A small servo's motor turns at 49,000 rpm and stalls at 1.2 mN m; this part passes that on to the first wheel at 4.3 to 1. Measured from the motor's front face, the 0.7 mm shaft ends at 2.95 mm, a nose 2.6 mm across reaches 0.5, and the greased wheel lies between 2.1 and 2.9, with 43 teeth of module 0.15, 20° pressure angle and −0.4 profile shift, 3.975 mm from the shaft. A hood leaves a room 2.8 mm across and 3.1 high, the motor may sit slightly off its centre, and the shop, which makes 20,000 a year, can't hob below module 0.3.

43 teeth at 4.3 to 1 call for ten teeth here, and module 0.15 rules out the hob. The pinion is therefore drilled and parted off drawn brass pinion rod, so the teeth come ready made.

Ten teeth would be undercut, so the profile is shifted outward by 0.4 modules, matching the wheel's −0.4 and keeping the centre distance standard. The roots are 1.4 modules deep, which leaves room for the wheel's tips if the motor sits a little close. The tips are 1.89 mm across.

Under the roots only 0.24 mm of wall is left, too little for a press fit. The bore is reamed to 0.72 mm, slides on the shaft and is bonded. At 15 MPa the bond holds 15 × π × 0.7 × 1.3 × 0.35 = 15 mN m, over ten times the stall torque. A length of 1.5 mm covers the wheel's 0.8 mm face with the pinion flush at the shaft's end.

CAD program (OpenSCAD, mm):

```openscad
// Motor pinion. z = 0 is its end toward the motor, 1.45 mm from the motor's front face; +z points to the shaft's end.

$fn = 96;

MODULE = 0.15;
TEETH = 10;
PRESSURE_ANGLE = 20;
SHIFT = 0.4;  // modules; pinions are shifted out and wheels in
PINION_ADDENDUM = 0.9;  // modules; it leaves a land on the pinions' tips
PINION_DEDENDUM = 1.4;  // modules; the motor pinion's deeper roots leave room for the can's play in its socket
PINION_THINNING = 0.02;  // the rest of the backlash comes off the wheels
TOOTH_CHAMFER = 0.12;
BORE_CHAMFER = 0.1;
MOTOR_PINION_H = 1.5;
MOTOR_PINION_BORE = 0.72;  // slides on the motor's shaft and is bonded, so that no press loads hub or motor
ARC_STEPS = 12;
eps = 0.01;

tip_radius = MODULE * (TEETH / 2 + SHIFT + PINION_ADDENDUM);

function polar(radius, angle) = radius * [cos(angle), sin(angle)];

function involute(angle) = tan(angle) * 180 / PI - angle;

// Points of the arc from a through b to c, without c itself.
function arc(a, b, c) =
    let (
        u = b - a, v = c - a, w = c - b,
        centre = a + [v.y * (u * u) - u.y * (v * v), u.x * (v * v) - v.x * (u * u)] / (2 * (u.x * v.y - u.y * v.x)),
        sweep = 2 * atan2(u.x * w.y - u.y * w.x, u * w),
        s = a - centre
    )
    [for (i = [0 : ARC_STEPS - 1])
        let (t = sweep * i / ARC_STEPS)
        centre + [s.x * cos(t) - s.y * sin(t), s.x * sin(t) + s.y * cos(t)]];

// Involute spur teeth, the first one on +x. A root is one round.
module gear_outline(mod, teeth, shift, thinning, tip_r, dedendum) {
    pitch_r = mod * teeth / 2;
    step = 360 / teeth;
    base_r = pitch_r * cos(PRESSURE_ANGLE);
    root_r = pitch_r - mod * (dedendum - shift);
    thickness = mod * (PI / 2 + 2 * shift * tan(PRESSURE_ANGLE)) - thinning;

    function half_angle(radius) =
        thickness / (2 * pitch_r) * 180 / PI + involute(PRESSURE_ANGLE) - involute(acos(min(1, base_r / radius)));

    foot_r = root_r + 0.25 * mod;  // the root is rounded within the tip clearance
    radii = [for (k = [0 : 4]) foot_r + k / 4 * (tip_r - foot_r)];
    angles = [for (r = radii) half_angle(r)];

    polygon([for (k = [0 : teeth - 1])
        let (
            at = k * step,
            rise = [for (i = [0 : 4]) polar(radii[i], at - angles[i])],
            fall = [for (i = [0 : 4]) polar(radii[i], at + angles[i])]
        )
        each concat(
            arc(rise[0], rise[1], rise[2]),
            arc(rise[2], rise[3], rise[4]),
            arc(rise[4], polar(tip_r, at), fall[4]),
            arc(fall[4], fall[3], fall[2]),
            arc(fall[2], fall[1], fall[0]),
            arc(fall[0], polar(root_r, at + step / 2), polar(foot_r, at + step - angles[0]))
        )]);
}

// The body of revolution of a profile of (radius, z) that starts and ends at its end faces.
module turned(profile) {
    rotate_extrude()
        polygon(concat([[0, profile[0].y]], profile, [[0, profile[len(profile) - 1].y]]));
}

// The profile that breaks the ends of teeth between two heights; it passes outside their tips.
function chamfered_teeth(tip_r, foot, top) =
    let (inner = tip_r - TOOTH_CHAMFER, outer = tip_r + TOOTH_CHAMFER, rise = 2 * TOOTH_CHAMFER)
    [[inner - eps, foot - eps], [outer, foot + rise], [outer, top - rise], [inner - eps, top + eps]];

module reamed_bore(d, length) {
    mouth = d / 2 + BORE_CHAMFER + eps;
    turned([
        [mouth, -eps],
        [d / 2, BORE_CHAMFER],
        [d / 2, length - BORE_CHAMFER],
        [mouth, length + eps]
    ]);
}

module pinion() {
    difference() {
        intersection() {
            linear_extrude(MOTOR_PINION_H)
                gear_outline(MODULE, TEETH, SHIFT, PINION_THINNING, tip_radius, PINION_DEDENDUM);
            turned(chamfered_teeth(tip_radius, 0, MOTOR_PINION_H));
        }
        reamed_bore(MOTOR_PINION_BORE, MOTOR_PINION_H);
    }
}

pinion();
```
